- Carries the electrical devices of a driverless cart, about 11 kg, and goes into its box ready wired.
- Datum: its centre, front face; x along, y up.
- Box: four M6 standoffs at (±494, ±140); front opening 322 mm high, 1,046 mm between the ends.
- M4 feet, four each: 130 x 184 at (±410, 55); 130 x 76 at (±410, −105).
- M4 feet, two each, one above the other: 44 apart at (−215, −10) and (90, −120); 74 at (−190, −110); 64 at (−131, −105); 68 at (−70, −25) and (50, −25); 40 at (170, 0) and (−50, −125); 58 at (283, −5).
- Device rail: M4 at x = −300, 0, 300, y = 100.
- Circuit board: six M3 standoffs, x = 175, 240, 305, y = −145 and −65.
- Cables from behind, in 22 mm grommets: (−305, −75), (−305, −135), (−220, 35).
- Vibration. 20 a year.

The plate must pass the box's front opening with everything on it, so it is 316 mm high, 3 mm clear at each edge. At 1,010 mm long it leaves 18 mm to each end for fingers.

Thickness comes from the threads. S235 of 4 mm gives an M4 screw nearly six turns, so all 37 go straight into the plate. No nuts are needed behind it, where nobody could reach them once it is in. It wouldn't keep a metre of plate stiff between the four corner standoffs alone on a moving cart: with 21 kg in all on a span of 988 mm, it would swing at about 6 Hz, and a sideways jolt of 1 g would bow it 7 mm. So the plate has two more 6.6 mm holes, at (−10, 33) and (32, −140), where a long hex key passes between the devices. The box's designer is asked for an M6 standoff behind each, as long as the other four. With the span halved, the plate swings at about 25 Hz on rigid standoffs, somewhat less on the box's sheet wall, and bows less than 1 mm. It weighs 10 kg, which one fitter can carry bare.

Outline, fixing holes and grommet holes are laser cut. The M4 holes and the six 4.2 mm holes for press-in board standoffs are drilled, since they need true size. Zinc plating, unlike paint, conducts, so metal device feet that are bare under their screws are bonded to the plate.

The model, in FreeCAD:

```python
"""Chassis plate."""

import FreeCAD as App
import Part
from FreeCAD import Vector

CHASSIS = (1010, 316)
CHASSIS_T = 4
CHASSIS_SCREWS = [(x, y) for x in (-494, 494) for y in (-140, 140)] + [(-10, 33), (32, -140)]  # the last two halve the span, against vibration
BATTERY_LEADS, BUS_LEAD = {"plus": (-305, -75), "minus": (-305, -135)}, (-220, 35)
BOX_GROMMET = 22
DIN_Y = 100
DIN_SCREW_XS = (-300, 0, 300)
BOARD_AT = (240, -105)
BOARD_HOLES = [(x, y) for x in (-65, 0, 65) for y in (-40, 40)]
DEVICES = {
    "Traction drive": ([(-410, 55), (410, 55)], 150, 170, 48, {"motor": (0, -30), "encoder": (0, -70), "plus": (45, -50), "minus": (-45, -50), "bus": (0, 30), "stop": (40, 30)}),
    "Steering drive": ([(-410, -105), (410, -105)], 150, 62, 40, {"motor": (0, 15), "encoder": (0, -20), "plus": (50, 0), "minus": (-50, 0), "bus": (25, 0), "stop": (-25, 0)}),
    "Fuse": ([(-215, -10)], 110, 30, 40, {"in": (-35, 0), "out": (35, 0)}),
    "Isolator": ([(-190, -110)], 76, 60, 50, {"in": (-25, 18), "out": (25, 18)}),
    "Control fuse": ([(-131, -105)], 24, 50, 40, {"in": (0, -12), "out": (0, 12)}),
    "Contactor": ([(-70, -25), (50, -25)], 76, 54, 56, {"in": (-20, 8), "out": (20, 8), "coil": (0, -16), "mirror": (22, -16)}),
    "Distribution block": ([(170, 0), (-50, -125)], 120, 26, 40, {k: (20 * k - 50, 0) for k in range(6)}),
    "Precharge unit": ([(90, -120)], 70, 30, 28, {"in": (-22, 0), "out": (22, 0), "coil": (0, 0)}),
    "Branch fuse block": ([(283, -5)], 84, 44, 40, {"in": (0, -12), "safety": (-32, 10), "control": (-16, 10), "front": (0, 10), "rear": (16, 10), "fan": (32, 10)}),
}
CLEAR = {3: 3.4, 4: 4.5, 5: 5.5, 6: 6.6, 8: 9, 10: 11, 12: 13.5, 16: 17.5}


def grid(w, h):
    return [(x * w / 2, y * h / 2) for x in (-1, 1) for y in (-1, 1)]


def holes(d, depth, points):
    return [Part.makeCylinder(d / 2, depth, Vector(x, y, -depth)) for x, y in points]


def device_screws(name):
    _, w, h, _, _ = DEVICES[name]
    return grid(w - 20, h + 14) if w > 120 else [(0, s * (h / 2 + 7)) for s in (-1, 1)]


DEVICE_SCREWS = [(x + u, y + v) for name in DEVICES for x, y in DEVICES[name][0] for u, v in device_screws(name)]
BOARD_POSTS = [(BOARD_AT[0] + u, BOARD_AT[1] + v) for u, v in BOARD_HOLES]

plate = Part.makeBox(*CHASSIS, CHASSIS_T, Vector(-CHASSIS[0] / 2, -CHASSIS[1] / 2, -CHASSIS_T))
plate = plate.makeFillet(5, [e for e in plate.Edges if e.BoundBox.ZLength > CHASSIS_T / 2])

cuts = holes(CLEAR[6], CHASSIS_T, CHASSIS_SCREWS)
cuts += holes(BOX_GROMMET, CHASSIS_T, [*BATTERY_LEADS.values(), BUS_LEAD])
cuts += holes(4, CHASSIS_T, DEVICE_SCREWS + [(x, DIN_Y) for x in DIN_SCREW_XS])
cuts += holes(4.2, CHASSIS_T, BOARD_POSTS)  # for self-clinching standoffs M3

result = plate.cut(cuts)
Part.show(result)
```
